- Shields the leads where they come out of a robot's turret and turn away to one side.
- Turret wall: flat and upright. The leads leave by a window 64 mm wide and 54 mm high and turn left, into a sleeve held by a clip 46 mm left of the window's middle.
- The sleeve is 32 mm thick and stands out to 34 mm from the wall.
- Fixing: two M6 threads, 53 mm right of the window's middle, 22 mm below and 10 mm above it.
- The guard must come off with the leads in place.
- Someone may lean on its free edge with 200 N.
- Dusty hall; 200 a year.

Leads that turn left need a cover that is open on the left and fixed on the right. One strip of 4 mm S355, cut by laser and bent twice, does that: a 32 mm foot on the wall, a side standing out 50 mm, and a face 108 mm long that returns over the window.

Inside it is 46 mm deep, 12 mm more than the sleeve needs. The strip is 54 mm high. The short foot is bent first.

The face covers the screws, so it has two 7 mm holes in line with them for the key. The guard slides off sideways from the leads.

A push of 200 N on the free edge bends the foot at its screw line with 200 x 87 = 17,400 N mm. Between the holes 40.8 mm of width remains, or 109 mm³, which gives 160 MPa.

The model, in CadQuery:

```python
"""Cable guard. x points right and y up along the turret's wall, whose face is z = 0; the window's middle is at x = 0, y = 395."""

import cadquery as cq

CLEAR = {3: 3.4, 4: 4.5, 5: 5.5, 6: 6.6, 8: 9, 10: 11, 12: 13.5}
GUARD_X, GUARD_Z, GUARD_DEEP, GUARD_FOOT, GUARD_SCREWS = (-34, 74), (362, 416), 50, 32, [(53, 373), (53, 405)]


def holes(points, diameter, start, end):
    """Cutters for round holes, between two depths along z."""
    return cq.Workplane("XY").workplane(offset=start).pushPoints(points).circle(diameter / 2).extrude(end - start)


GUARD_THICK, GUARD_KEY_HOLE = 4, 7

(left, right), t, deep = GUARD_X, GUARD_THICK, GUARD_DEEP
guard = (
    cq.Workplane("XZ", origin=(0, GUARD_Z[1], 0))
    .moveTo(right - GUARD_FOOT, 0)
    .lineTo(right - 2 * t, 0)
    .tangentArcPoint((right, 2 * t), relative=False)
    .lineTo(right, deep - 2 * t)
    .tangentArcPoint((right - 2 * t, deep), relative=False)
    .lineTo(left, deep)
    .lineTo(left, deep - t)
    .lineTo(right - 2 * t, deep - t)
    .tangentArcPoint((right - t, deep - 2 * t), relative=False)
    .lineTo(right - t, 2 * t)
    .tangentArcPoint((right - 2 * t, t), relative=False)
    .lineTo(right - GUARD_FOOT, t)
    .close()
    .extrude(GUARD_Z[1] - GUARD_Z[0])
    .cut(holes(GUARD_SCREWS, CLEAR[6], 0, t))
    .cut(holes(GUARD_SCREWS, GUARD_KEY_HOLE, deep - t, deep))
)

result = guard
```
